- Connects a motor's magnet ring and an encoder ring to the end of a hollow shaft. Cables or a slip ring pass through the middle.
- Datum: the shaft's end face. Its bore is 60 mm, its outside 100, and it has six M6 threads, 15 deep, on 80.
- Magnet ring: bore 112, length 54. Its outer face lies 74 from the datum and has six M4 threads on 121. It pulls hard sideways as it enters the stator, whose outer end is at 80. The stator's mouth is 151 across from there down to 72, and its bore 140 beyond.
- Encoder ring: bore 130, outside 150, 10 thick, its inner face at 82, four M3 screws on 140.
- In one drive a brake shaft's foot, 95.9 across, sits inside the hub against its floor, and its six M6 screws go on through the floor into the shaft. In another a slip ring with a 29.9 spigot and three M4 screws on 52 does.
- A limit vane needs a flat end face 94 from the datum, with two M4 screws at radius 57, 24° apart.
- Torque: 110 N m; with the brake 150 N m.
- Clean and dry; 36 needed a year.

The magnets are the problem in assembly. When home, the ring's leading end is at 74 − 54 = 20, so it travels 60 mm inside the stator. I give the hub a pilot 64 mm long in the shaft's 60 mm bore, with 0.04 mm of play. Past the chamfers it has 2.5 mm of guidance before the magnets enter. Three M6 jacking threads in the floor then ease the rotor in, and draw it out for service.

The hub is turned from solid C45 bar, as hollow bar this thick comes with a bore far wider than the floor's 30 mm. Pilot, magnet seat and encoder seat are finished in one clamping, so they run true to each other. The floor is 10 mm thick with six M6 screws on 80 mm. A 96 mm cup opens outward for the brake's foot or the slip ring, and a 30 mm bore leads on into the shaft.

The cup leaves a wall of 8 mm under the magnets. At 110 N m it sees 110,000 / (2π × 52² × 8) = 0.8 MPa, so stiffness and true running decide. The flange of 149 mm stays just inside a 150 mm encoder ring, and turns in the stator's 151 mm mouth with 1 mm of air all round.

The part in build123d (millimetres):

```python
"""Rotor hub. The shaft's end face, the brief's datum, is at z = 164 (END_Z); z runs outward from the shaft."""

import math
from typing import NamedTuple
from build123d import *

PITCH = {3: 0.5, 4: 0.7, 5: 0.8, 6: 1, 8: 1.25, 10: 1.5, 12: 1.75, 16: 2}
CLEARANCE = {3: 3.4, 4: 4.5, 5: 5.5, 6: 6.6, 8: 9, 10: 11, 12: 13.5, 16: 18}
COUNTERBORE = {3: 6, 4: 8, 5: 10, 6: 11, 8: 14, 10: 18, 12: 22}
PILOT_PLAY = 0.04


class Holes(NamedTuple):
    """Like holes; each spot's z points out of the face."""
    spots: list
    d: float
    depth: float
    through: bool = True
    pitch: float = 0
    sunk: float = 0
    sink_d: float = 0
    reamed: bool = False


class Round(NamedTuple):
    """A turned outline from z = start: (diameter, z where it ends) outside and inside, and grooves (diameter, from, to)."""
    start: float
    outside: list
    inside: list = []
    grooves: list = []
    edge: float = 0.5


def polar(radius, angle):
    return radius * math.cos(math.radians(angle)), radius * math.sin(math.radians(angle))


def circle(count, d, first=0):
    return [polar(d / 2, first + 360 * k / count) for k in range(count)]


def top(z):
    return Plane.XY.offset(z)


def on(face, points):
    return [face.location * Pos(x, y) for x, y in points]


def turned_by(angle, points):
    return [tuple(Vector(x, y).rotate(Axis.Z, angle))[:2] for x, y in points]


def tapped(spots, m, depth, through=False, pitch=0):
    return Holes(spots, m, depth, through, pitch or PITCH[m])


def clear(spots, m, depth, sunk=0):
    return Holes(spots, CLEARANCE[m], depth, sunk=sunk, sink_d=COUNTERBORE[m] if sunk else 0)


def hole_section(h):
    """Half the section of one hole; a blind thread has three pitches of tap drill under it."""
    r = h.d / 2
    mouth = [(h.sink_d / 2, 0), (h.sink_d / 2, -h.sunk), (r, -h.sunk)] if h.sunk else [(h.sink_d / 2, 0), (r, r - h.sink_d / 2)] if h.sink_d else [(r, 0)]
    floor = [(r - h.pitch / 2, -h.depth), (r - h.pitch / 2, -h.depth - 3 * h.pitch)] if h.pitch and not h.through else []
    points = [(0, 0), *mouth, (r, -h.depth), *floor]
    return points + [(0, points[-1][1])]


def drill(*groups):
    """Cuts holes into the piece being built."""
    holes = []
    for h in groups:
        hole = Solid.revolve(section(hole_section(h)).face(), 360, Axis.Z)
        holes += [spot * hole for spot in h.spots]
    if holes:
        add(holes, mode=Mode.SUBTRACT)


def stairs(start, steps):
    """(radius, z) corners of a stepped outline."""
    zs = [start, *(z for _, z in steps)]
    return [p for (d, z1), z0 in zip(steps, zs) for p in ((d / 2, z0), (d / 2, z1))]


def outline(shape):
    """The half section of a turned piece, anticlockwise, with its outer corners chamfered."""
    end, bored = shape.outside[-1][1], shape.inside or [(0, shape.outside[-1][1])]
    loop = stairs(shape.start, shape.outside) + stairs(shape.start, bored + [(0, end)] * (bored[-1][1] < end))[::-1]
    points = []
    for a, b, c in zip(loop[-1:] + loop, loop, loop[1:] + loop[:1]):
        back, ahead = Vector(a) - Vector(b), Vector(c) - Vector(b)
        if b[0] > 0 and ahead.cross(back).Z > 0:
            points += [tuple(Vector(b) + v.normalized() * shape.edge)[:2] for v in (back, ahead)]
        else:
            points.append(b)
    return points


def section(points, plane=Plane.XZ):
    """A sketch through corners (u, v) or (u, v, radius)."""
    with BuildSketch(plane) as sketch:
        with BuildLine():
            Polyline(*[p[:2] for p in points], close=True)
        make_face()
        for u, v, *radius in points:
            if radius:
                fillet(sketch.vertices().sort_by_distance((u, v, 0))[0], radius[0])
    return sketch.sketch


def turn(shape):
    """Adds a turned body to the piece being built."""
    revolve(section(outline(shape)), Axis.Z)
    for d, z0, z1 in shape.grooves:
        revolve(section([(d / 2, z0), (d, z0), (d, z1), (d / 2, z1)]), Axis.Z, mode=Mode.SUBTRACT)


END_Z = 164
WAY_D = 30
HOLLOW_D = 60
ROTOR_D = 112
ROTOR_Z = 238
SCALE_Z = 246
SCALE_BORE = 130
HUB_Z = 258
HUB_LEAD = 64  # the hub's pilot is in the shaft before the magnets reach the stator
HUB_AT, ROTOR_AT, SCALE_AT, SLIP_AT, VANE_AT = circle(6, 80), circle(6, 121), circle(4, 140, 45), circle(3, 52, 30), [polar(57, 78), polar(57, 102)]
HUB_CUP = 96
HUB_FLOOR = END_Z + 10
HUB = Round(END_Z - HUB_LEAD, [(HOLLOW_D - PILOT_PLAY, END_Z), (ROTOR_D, ROTOR_Z), (149, SCALE_Z), (SCALE_BORE, HUB_Z)], [(50, END_Z - 4), (WAY_D, HUB_FLOOR), (HUB_CUP, HUB_Z)])
HUB_HOLES = clear(on(top(HUB_FLOOR), HUB_AT), 6, HUB_FLOOR - END_Z)
JACK_TAPS = tapped(on(top(HUB_FLOOR), turned_by(30, HUB_AT[::2])), 6, HUB_FLOOR - END_Z, True)  # jacking screws ease the rotor in and draw it out
ROTOR_HOLES = clear(on(top(HUB_Z), ROTOR_AT), 4, HUB_Z - ROTOR_Z)
SCALE_TAPS = tapped(on(top(SCALE_Z), SCALE_AT), 3, SCALE_Z - ROTOR_Z, True)
SLIP_TAPS = tapped(on(top(HUB_FLOOR), SLIP_AT), 4, 9)
VANE_TAPS = tapped(on(top(HUB_Z), VANE_AT), 4, 9)


def turned_piece(shape, *holes):
    with BuildPart() as part:
        turn(shape)
        drill(*holes)
    return part.part


result = turned_piece(HUB, HUB_HOLES, JACK_TAPS, ROTOR_HOLES, SCALE_TAPS, SLIP_TAPS, VANE_TAPS)
```
